In a show figure's arm, the elbow is a fork whose two printed cheeks can't take the joint's forces alone, so each gets a reinforcement on its inner face. From the elbow axis, with x across the cheek and z up the arm, it meets a 13.9 mm pivot spigot at (0, 0), a loose 5 mm stop pin at (0, 15), and 5.5 mm screw holes in the cheek at (-12, 83), (12, 83) and (12, 63), with the screws coming from outside. A plastic friction ring, 46 mm outside and 38 inside, rubs on it under 650 N. A guest's pull of 100 N at the hand, 384 mm away, ends on the stop pin, shared by two such pieces. The cheek is 64 mm wide and has 4 mm of depth to spare. Twelve a year.

The pull gives 38 N m at the elbow, or 2560 N on the pin at 15 mm radius, so 1280 N on each piece. In 3.04 mm aluminium that is 1280/(5 × 3.04) = 84 MPa of bearing pressure, which 5052-H32 takes and a printed cheek would not.

The plate is laser-cut. Its round end has a radius of 23 mm to back the friction ring, and 5.4 mm of metal is left between pivot hole and pin hole. From the round end it tapers to two R8 lobes round the upper screws, which puts the fixing well away from the pivot.

The pivot hole is reamed to 14 mm. The pin hole is reamed to 5.1, so that the pin goes in by hand. The three screw holes take M5 clinch nuts, since nobody can hold a loose nut inside the fork. A 20 × 28 mm window saves weight. Anodising gives the ring a hard face to rub on.

The part in build123d (millimetres):

```python
"""Arm plate, drawn flat: the elbow axis is z, x runs across the cheek, and y is the brief's z, up the arm."""

import math
from build123d import *

PLATE = 3.04
CLINCH_M5 = 6.4
DOWEL = 5
DOWEL_SLIP = 5.1  # reamed: a floating stop dowel goes in by hand
PIVOT_D = 14
STOP_R, PLATE_R, PLATE_LOBE = 15, 23, 8
ARM_SCREWS = [(-12, 83), (12, 83), (12, 63)]
CUT = Mode.SUBTRACT
FAR = 500


def polar(r, angle):
    return (r * math.cos(math.radians(angle)), r * math.sin(math.radians(angle)))


def across(axis, at=0):
    """The sketch plane square to an axis: (y, z) for x, (x, z) for y, (x, y) for z."""
    return {"x": Plane.YZ.offset(at), "y": Plane.XZ.offset(-at), "z": Plane.XY.offset(at)}[axis]


def pad(axis, sketch, start, end, mode=Mode.ADD):
    """Extrudes a flat sketch along an axis, from start to end."""
    way = {"x": (1, 0, 0), "y": (0, 1, 0), "z": (0, 0, 1)}[axis]
    extrude([face.moved(across(axis, min(start, end)).location) for face in sketch.faces()], abs(end - start), dir=way, mode=mode)


def bosses(axis, spots, d, start, end, mode=Mode.ADD):
    with BuildSketch(mode=Mode.PRIVATE) as rounds:
        with Locations(*spots):
            Circle(d / 2)
    pad(axis, rounds.sketch, start, end, mode)


def holes(axis, spots, d, start=-FAR, end=FAR):
    bosses(axis, spots, d, start, end, CUT)


def panel(w, h, r=0, spots=((0, 0),)):
    """Rectangles with round corners."""
    with BuildSketch(mode=Mode.PRIVATE) as shape:
        with Locations(*spots):
            RectangleRounded(w, h, r) if r else Rectangle(w, h)
    return shape.sketch


def belt(*circles):
    """The outline of a belt that runs anticlockwise round circles (x, y, r)."""
    pairs = list(zip(circles, circles[1:] + circles[:1]))
    normals = [math.degrees(math.atan2(b[1] - a[1], b[0] - a[0]) - math.acos((a[2] - b[2]) / math.dist(a[:2], b[:2]))) for a, b in pairs]
    on = lambda c, angle: Vector(c[:2]) + Vector(polar(c[2], angle))
    with BuildSketch(mode=Mode.PRIVATE) as shape:
        with BuildLine():
            for k, (a, b) in enumerate(pairs):
                ThreePointArc(on(a, normals[k - 1]), on(a, normals[k - 1] + (normals[k] - normals[k - 1]) % 360 / 2), on(a, normals[k]))
                Line(on(a, normals[k]), on(b, normals[k]))
        make_face()
    return shape.sketch


def arc_slot(centre, r, angles, play):
    """The track of a stop dowel, which meets its ends at the two angles."""
    short = math.degrees(0.3 / r)
    with BuildSketch(mode=Mode.PRIVATE) as shape:
        with BuildLine(mode=Mode.PRIVATE):
            track = CenterArc(centre, r, angles[0] + short, angles[1] - angles[0] - 2 * short)
        SlotArc(track, DOWEL + 2 * play)
    return shape.sketch


def arm_plate_outline(grow=0):
    return belt((0, 0, PLATE_R + grow), *[(*ARM_SCREWS[k], PLATE_LOBE + grow) for k in (1, 0)])


shape = arm_plate_outline()
screws = ARM_SCREWS
slots = None
window = panel(20, 28, 8, [(0, 39)])
thickness = PLATE
screw_hole = CLINCH_M5

with BuildPart() as plate:
    pad("z", shape, 0, thickness)
    holes("z", screws, screw_hole)
    if window:
        pad("z", window, 0, thickness, CUT)
    holes("z", list(slots or [(0, 0)]), PIVOT_D)
    for pivot, angles in (slots or {}).items():
        pad("z", arc_slot(pivot, STOP_R, angles, 0.3), 0, PLATE, CUT)
    if not slots:
        holes("z", [(0, STOP_R)], DOWEL_SLIP)

result = plate.part
```
